The gear case of a robot cleaner's right wheel is open on its outer side, and this part closes it against hair and steadies the gears. From the wheel's axle, x aft and y up, the case's rim runs round circles of 20.4 mm radius at the axle, 15 mm at (-36.3, -0.4) and 13.8 mm at (-48, 9); its wall is 1.5 mm thick there. Two fixed 2 mm gear pins at (-36.3, -0.4) and (-21.5, 1.9) end 1.2 mm above the rim, and the wheel's 8 mm shaft ends 2 mm above it; the first gear's end lies 5.4 mm below the rim, and the motor pinion's, at (-48, 9), 8.7 mm below. The second gear and the wheel's gear end only 0.3 mm below it. Bosses for 2.2 mm thread-forming screws are at (-27, 19.4), (-22, -19) and (21.4, -6). At stall the last teeth push with 36 N; 60,000 covers are needed a year.

The second pin is held over only 1.2 mm here, close to teeth that push with 36 N. Even if all of that came on the cover, it would be 36/(1.2 × 2) = 15 MPa. Glass-filled nylon bears this and keeps the gears' distances, so I mould a 2 mm plate from it.

Both pins enter blind holes of 2.03 mm. Small caps outside leave 1.3 mm of plastic over them, so the pins can't work out. The shaft runs through a hole of 8.2 mm.

Two bosses reach into the case. One, 5.2 mm long, stops 0.2 mm short of the first gear. The other is 8.1 mm long and stops 0.6 mm from the pinion, so the pinion can't leave its shaft. A lip 1.5 mm deep round the motor's end centres the cover before its three screws go in.

The model, in OpenSCAD:

```openscad
// Right gear cover, from the wheel's axle with x aft and y up.
//
// It is drawn as the left cover and mirrored, so the case's rim is at z = -15 and the outside faces -z.

$fn = 180;

WALL = 2;
DRAFT = 1;
SMALL_HOLE = 2.5;
SMALL_BOSS = 4.8;
PIN_D = 2;
CASE_DEPTH = 15;
CASE_WALL = 1.8;
// modules
FINE = 0.5;
COARSE = 0.8;
PINION_TEETH = 12;
IDLER_TEETH = 48;
WHEEL_TEETH = 42;
WHEEL_MOTOR_AT = [-48, 9];
SECOND_GEAR_ANGLE = 175;
PINION_Z = 2.1;
PINION_W = 4.2;
FIRST_W = [3, 4.1];
FIRST_Z = 2.5;
AXLE_D = 8;
CASE_SCREWS = [[-27, 19.4], [-22, -19], [21.4, -6]];
eps = 0.01;

function radial(r, angle, centre = [0, 0]) = centre + r * [cos(angle), sin(angle)];
function bearing_to(a, b) = atan2(b[1] - a[1], b[0] - a[0]);

FINE_DISTANCE = FINE * (PINION_TEETH + IDLER_TEETH) / 2;
SECOND_AT = radial(COARSE * (PINION_TEETH + WHEEL_TEETH) / 2, SECOND_GEAR_ANGLE);
FIRST_AT = radial(
    FINE_DISTANCE,
    bearing_to(SECOND_AT, WHEEL_MOTOR_AT) + acos(norm(WHEEL_MOTOR_AT - SECOND_AT) / 2 / FINE_DISTANCE),
    SECOND_AT
);
CASE_R = 20.6;
CASE_CIRCLES = [ // centre, radius
    [[0, 0], CASE_R],
    [WHEEL_MOTOR_AT, 14],
    [FIRST_AT, 15.2]
];

module case_outline(inset = 0) {
    hull()
        for (c = CASE_CIRCLES)
            translate(c[0]) circle(c[1] - inset);
}

// A round boss from z0 to z1 that narrows toward z1.
module rise(r, z0, z1, at = [0, 0]) {
    h = abs(z1 - z0);
    tip = r - h * tan(DRAFT);
    translate([at[0], at[1], min(z0, z1)])
        cylinder(h = h, r1 = z1 > z0 ? r : tip, r2 = z1 > z0 ? tip : r);
}

module pierce(d, z0, z1, at = [0, 0]) {
    translate([at[0], at[1], z0]) cylinder(h = z1 - z0, d = d);
}

module left_gear_cover() {
    top = CASE_DEPTH + WALL;
    difference() {
        union() {
            hull()
                for (c = CASE_CIRCLES)
                    rise(c[1] - 0.15, CASE_DEPTH, top, c[0]);
            for (p = CASE_SCREWS)
                rise((SMALL_BOSS + 0.6) / 2, CASE_DEPTH, top, p);

            // locating lip
            translate([0, 0, CASE_DEPTH - 1.5])
                linear_extrude(1.5 + eps)
                    difference() {
                        intersection() {
                            case_outline(CASE_WALL - 0.05);
                            translate([-80, -30]) square([49, 60]);
                        }
                        case_outline(CASE_WALL + 1.1);
                    }

            rise(2.3, CASE_DEPTH + eps, FIRST_Z + FIRST_W[0] + FIRST_W[1] + 0.2, FIRST_AT);
            // keeps the pinion on its shaft
            rise(1.6, CASE_DEPTH + eps, PINION_Z + PINION_W + 0.6, WHEEL_MOTOR_AT);

            for (p = [FIRST_AT, SECOND_AT])
                rise(4.6 / 2, top - eps, top + 0.8, p);
        }

        pierce(AXLE_D + 0.2, CASE_DEPTH - eps, top + eps);
        for (p = CASE_SCREWS)
            pierce(SMALL_HOLE, CASE_DEPTH - eps, top + eps, p);

        // blind, so the pins stay in
        for (p = [FIRST_AT, SECOND_AT])
            pierce(PIN_D + 0.03, 0, top - 0.5, p);
    }
}

mirror([0, 0, 1]) left_gear_cover();
```
